- The moving half of a relay contact that is closed at rest and carries 6 A. Heights are from the spring's root.
- Its foot is fixed to a brass terminal by two 0.75 mm pegs, 1.55 mm apart and 1.05 mm below the root.
- A contact rivet with a 1.1 mm shank and a 2.2 mm head sits 12.7 mm up.
- A sliding card grips the spring 14.5 mm up, in a slot 0.28 mm wide and 2.1 mm long that is lowered over its tip. At rest the card holds it 0.53 mm toward the coil; in use it moves 1.5 mm the other way.
- The fixed partner follows the moving rivet for 0.3 mm. If the spring's tip breaks off, the contact must still open by at least 0.5 mm.
- Up to 120 °C at the root.
- 1,000,000 a year, plus three times as many for the relay's other contacts if one blank can serve them all.

It has to conduct and flex, so it is stamped from phosphor bronze strip, 0.2 x 2.8 mm. That is 0.56 mm² for 6 A, though only 0.33 beside the 1.15 mm rivet hole.

Fitted, the leaf leans 2.1 degrees toward the coil, where the card holds it. The root is coined so that when free it leans 3.2 degrees the other way. If the tip breaks, the rivet springs back 12.7 x sin 5.3° = 1.17 mm. Less the partner's 0.3, the contact opens 0.87 mm.

That is when new. Held bent for years at 120 °C, phosphor bronze can lose about a fifth of its springback, and the aged contact opens 1.17 x 0.8 - 0.3 = 0.64 mm. With a free lean of only 2.1 degrees the rivet would spring back 12.7 x sin 4.2° = 0.93 mm, and 0.93 x 0.8 - 0.3 = 0.44 mm is 0.06 short of the 0.5 needed. The model shows the leaf only as fitted, and gives the free lean in a note.

Held over, it is bent 1.34 mm at the card. The root sees about 3 x 110,000 x 0.2 x 1.34 / (2 x 14.5²) = 210 MPa, which hard bronze bears.

Above the rivet the leaf narrows to a tongue 1.6 mm wide, with cut corners that find the card's slot. The lean comes only from the coining, so the same blank serves the other contacts.

CAD program (FreeCAD, mm):

```python
"""NC moving spring, drawn as fitted, leaning toward the coil. Free, it leans 3.2 degrees the other way."""

from math import cos, radians, sin, tan

import FreeCAD as App
import Part
from FreeCAD import Vector

leaf_t = 0.2
leaf_w = 2.8
leaf_r = 0.4
leaf_foot = 1.8
root_y = 7.2
reach, shoulder, fixed_length, moving_length, tongue_w, tongue_point = 12.7, 13.1, 13.9, 15.3, 1.6, 0.3
moving_lean = 2.1
shank_d = 1.1
stake_play = 0.05  # in each hole that takes a plated rivet or peg
peg_d = 0.75
peg_y = 6.15
peg_pitch = 1.55

X = Vector(1, 0, 0)
Z = Vector(0, 0, 1)


def across(half):
    return -half, half


def along(lean, distance, side):
    """The point so far up a leaf that leans toward the coil, and so far to the side of its centre line."""
    a = radians(lean)
    return Vector(-distance * sin(a) + side * cos(a), distance * cos(a) + side * sin(a), 0)


def strip(lean, top, t, r):
    """The edge view of a leaf, t thick, whose bend has the inner radius r."""
    bend = (r + t / 2) * tan(radians(lean / 2))
    centre = Vector(-t / 2 - r, -bend, 0)
    foot = Part.makePolygon([
        Vector(-t / 2, -bend, 0),
        Vector(-t / 2, -leaf_foot, 0),
        Vector(t / 2, -leaf_foot, 0),
        Vector(t / 2, -bend, 0),
    ])
    upper = Part.makePolygon([
        along(lean, bend, t / 2),
        along(lean, top, t / 2),
        along(lean, top, -t / 2),
        along(lean, bend, -t / 2),
    ])
    outer = Part.makeCircle(r + t, centre, Z, 0, lean)
    inner = Part.makeCircle(r, centre, Z, 0, lean)
    return Part.Face(Part.Wire([*foot.Edges, outer, *upper.Edges, inner]))


def leaf_tip(top):
    """One edge of a leaf above its rivet, as (up, across); a moving spring goes on in a pointed tongue."""
    tongue = [(top - tongue_point, tongue_w / 2), (top, tongue_w / 2 - tongue_point)] if top > fixed_length else []
    return [(shoulder, leaf_w / 2), (fixed_length, tongue_w / 2), *tongue]


def leaf(lean, top):
    """A contact leaf with the holes for its pegs and its rivet."""
    blade = strip(lean, top, leaf_t, leaf_r).extrude(Z * leaf_w)
    blade.translate(Z * (-leaf_w / 2))
    pegs = [
        Part.makeCylinder((peg_d + stake_play) / 2, 2 * leaf_t, Vector(-leaf_t, peg_y - root_y, z), X)
        for z in across(peg_pitch / 2)
    ]
    outline = [Vector(-leaf_t, y, z) for y, z in [*leaf_tip(top), (top, leaf_w / 2)]]
    tip = Part.Face(Part.makePolygon([*outline, outline[0]])).extrude(X * (2 * leaf_t))
    tips = [tip, tip.mirror(Vector(0, 0, 0), Z)]
    rivet = Part.makeCylinder((shank_d + stake_play) / 2, 2 * leaf_t, Vector(-leaf_t, reach, 0), X)
    for tool in [*tips, rivet]:
        tool.rotate(Vector(0, 0, 0), Z, lean)
    return blade.cut([*pegs, *tips, rivet])


result = leaf(moving_lean, moving_length)
Part.show(result)
```
